- Closes the round hatch in the floor of a mobile drum that holds mains equipment.
- Datum: centre of the hatch, on the floor's underside.
- Hatch: 228 mm across, in a 4 mm steel floor, with M4 threads 126 mm out at 0, 90, 180 and 270°.
- Equipment trays begin 141 mm from the centre. The drum's skirt ends 7 mm below the floor, and nothing may hang lower.
- Water from wiping may get into the drum and must not stand on the panel.
- Metal that a hand can touch must be earthed. A lead with an M6 ring terminal reaches a point 93 mm from the centre, at 234°.
- Load: its own weight and a 50 N push by hand.
- A depot fitter takes it off with the tower standing.
- 400 a year.

The panel is a plain 2 mm disc of S235, 270 mm across. It laps the hatch by 21 mm all round and stays 6 mm clear of the trays. With low screw heads it hangs about 4 mm below the floor, inside the 7 mm allowed.

Steel is chosen because the earth lead needs a stud, and an M6 stud welds straight onto it with no hole to leak. The disc weighs 0.9 kg, which one hand can hold while the screws go in.

Eight 8 mm holes lie 108 mm out, just inside the hatch's edge, where water gathers whichever way the floor happens to tilt. They are turned 22.5° from the four 4.5 mm screw holes. Surface tension sets their size: in a 3 mm hole it carries about 10 mm of clean water, measured down to the tip of the hanging drop, so some 6 mm could stand on the panel. An 8 mm hole carries under 4 mm; the sheet and the drop use that up.

It is laser-cut, tumbled to take off the edges a fitter would meet, and powder coated with the stud masked.

The model, in CadQuery:

```python
"""Service panel, without its earth stud. The origin is the centre of its lower face, 2 mm below the floor's underside; z points up."""

import cadquery as cq

CLEAR = {3: 3.4, 4: 4.5, 5: 5.5, 6: 6.6, 8: 9}  # clearance holes for metric screws
PANEL_D = 270
PANEL_SCREW_R = 126
PANEL_T = 2
PANEL_DRAIN_D = 8  # surface tension would hold water up in a small hole
PANEL_DRAIN_R = 108

result = (
    cq.Workplane("XY")
    .circle(PANEL_D / 2)
    .polarArray(PANEL_SCREW_R, 0, 360, 4)  # the four screws
    .circle(CLEAR[4] / 2)
    .polarArray(PANEL_DRAIN_R, 22.5, 360, 8)
    .circle(PANEL_DRAIN_D / 2)
    .extrude(PANEL_T)
)
```
